A flyback transformer on a circuit board needs a carrier for its windings, core and solder pins. Datum: the board's surface under the middle; Y along the coil's axis, X across, in mm.

- Core: two halves lying flat, 9.6 thick, with a round centre leg of 9.5 and a window 22.7 across and 22 long
- Windings with their tapes: 17.6 wide, 3.9 build in all
- Eight pins of 1 diameter at X ±3 and ±9: mains side at Y -12.5, output side at Y 12.5. The leads are wrapped round them just above the board.
- A tape 18 wide runs round the core at X ±14.9 and Y ±15.8; stay inside it
- The core counts as mains: at least 6 creepage from it to the output pins
- Pins are wave soldered; the cabinet reaches 50 °C
- 200,000 a year

The pins carry soldering heat into the plastic, so I mould the bobbin in PBT-GF30 V0, which keeps its shape there. Two slides form the bore.

The tube is 10 mm inside at its middle and 12 mm outside. That leaves 0.25 mm round the core's leg and a 1 mm wall. The windings build up to a radius of 6 + 3.9 = 9.9 mm. The cheeks, 21.6 mm across, stand 0.9 mm above them and still clear the core's window by 0.55 mm. Over the cheeks it is 21 mm long, which fits the 22 mm window.

A bar at each end carries four pins, and the core lies on top. From an output pin the creepage path runs 1.4 mm along the bar's underside and 5.4 mm up its outer face: 6.8 mm, over the 6 asked for. Feet hold the bars 2.8 mm off the board, which leaves room for the wrapped leads. The pins sit 3 mm deep, and the bars are cored out between them to even the walls.

The model, in build123d:

```python
"""Bobbin."""

from math import radians, tan
from build123d import *

DRAFT = 0.55
PIN_D = 1
PIN_GRIP = 0.01
AXIS_Z = 13
CORE_T = 9.6
BOBBIN_BORE, BOBBIN_TUBE, BOBBIN_FLANGE, BOBBIN_L, CHEEK, SKIRT_W, BORE_FLARE = 10, 12, 21.6, 21, 1.1, 19, 0.01
BAR_L, BAR_W, BAR_Z, BAR_TOP, FOOT = 25, 4, 2.8, AXIS_Z - CORE_T / 2, 1.5
BOBBIN_PITCH = 6
PIN_ROWS = 25
PIN_DEEP = 3
BOBBIN_PINS = [k * BOBBIN_PITCH / 2 for k in (-3, -1, 1, 3)]
UP = (Align.CENTER, Align.CENTER, Align.MIN)
CUT, ASIDE = Mode.SUBTRACT, Mode.PRIVATE


def between(x0, x1, y0, y1):
    """A rectangle by its edges."""
    return Pos((x0 + x1) / 2, (y0 + y1) / 2) * Face.make_rect(abs(x1 - x0), abs(y1 - y0))


def downward(z):
    """A sketch plane at height z that faces down and keeps Y."""
    return Plane((0, 0, z), x_dir=(-1, 0, 0), z_dir=(0, 0, -1))


def drafted(outline, height, plane=Plane.XY):
    """The sketch, drawn out from the plane with a mould's draft."""
    return plane * extrude(outline.sketch, height, (0, 0, 1), taper=DRAFT, mode=ASIDE)


COIL_PLANE = Plane((0, 0, AXIS_Z), x_dir=(-1, 0, 0), z_dir=(0, 1, 0))
BOBBIN_PIN_AT = [(x, s * PIN_ROWS / 2) for s in (-1, 1) for x in BOBBIN_PINS]

end, inside, lean = BOBBIN_L / 2, BOBBIN_L / 2 - CHEEK, (2 * AXIS_Z - BAR_TOP) * tan(radians(DRAFT))
with BuildPart() as bobbin:
    with BuildSketch(Plane.YZ):  # drafted cheek
        Polygon((inside + lean, BAR_Z), (end + lean, BAR_Z), (end, BAR_TOP), (end - lean, 2 * AXIS_Z), (inside + lean, 2 * AXIS_Z), (inside, AXIS_Z), align=None)
    extrude(amount=BOBBIN_FLANGE, both=True)
    with BuildSketch(COIL_PLANE):
        Circle(BOBBIN_FLANGE / 2)
        Trapezoid(SKIRT_W, AXIS_Z, 90 - DRAFT, rotation=180, align=(Align.CENTER, Align.MIN))
    extrude(amount=BOBBIN_L, mode=Mode.INTERSECT)
    with BuildSketch(COIL_PLANE):
        Circle(BOBBIN_TUBE / 2)
    extrude(amount=end - CHEEK / 2)
    with BuildSketch(mode=ASIDE) as bar:  # it carries the pins, and the core lies on it
        add(between(-BAR_L / 2, BAR_L / 2, end, end + BAR_W))
    add(drafted(bar, BAR_TOP - BAR_Z, downward(BAR_TOP)))
    with Locations((0, end + BAR_W / 2, BAR_TOP)), GridLocations(BOBBIN_PITCH, 0, len(BOBBIN_PINS) - 1, 1):  # cored out between the pins
        Box(BOBBIN_PITCH / 2, BAR_W / 2, 2 * PIN_DEEP, mode=CUT)
    with Locations((0, end + BAR_W / 2)), GridLocations(BAR_L - FOOT - 1, 0, 2, 1):
        Box(FOOT, 2 * FOOT, BAR_Z, align=UP)
    with Locations(COIL_PLANE):
        Cone(BOBBIN_BORE / 2, BOBBIN_BORE / 2 + BORE_FLARE * BOBBIN_L, BOBBIN_L, align=UP, mode=CUT)
    mirror(about=Plane.XZ)
    with Locations(BOBBIN_PIN_AT):
        Cylinder((PIN_D - PIN_GRIP) / 2, BAR_Z + PIN_DEEP, align=UP, mode=CUT)

result = bobbin.part
```
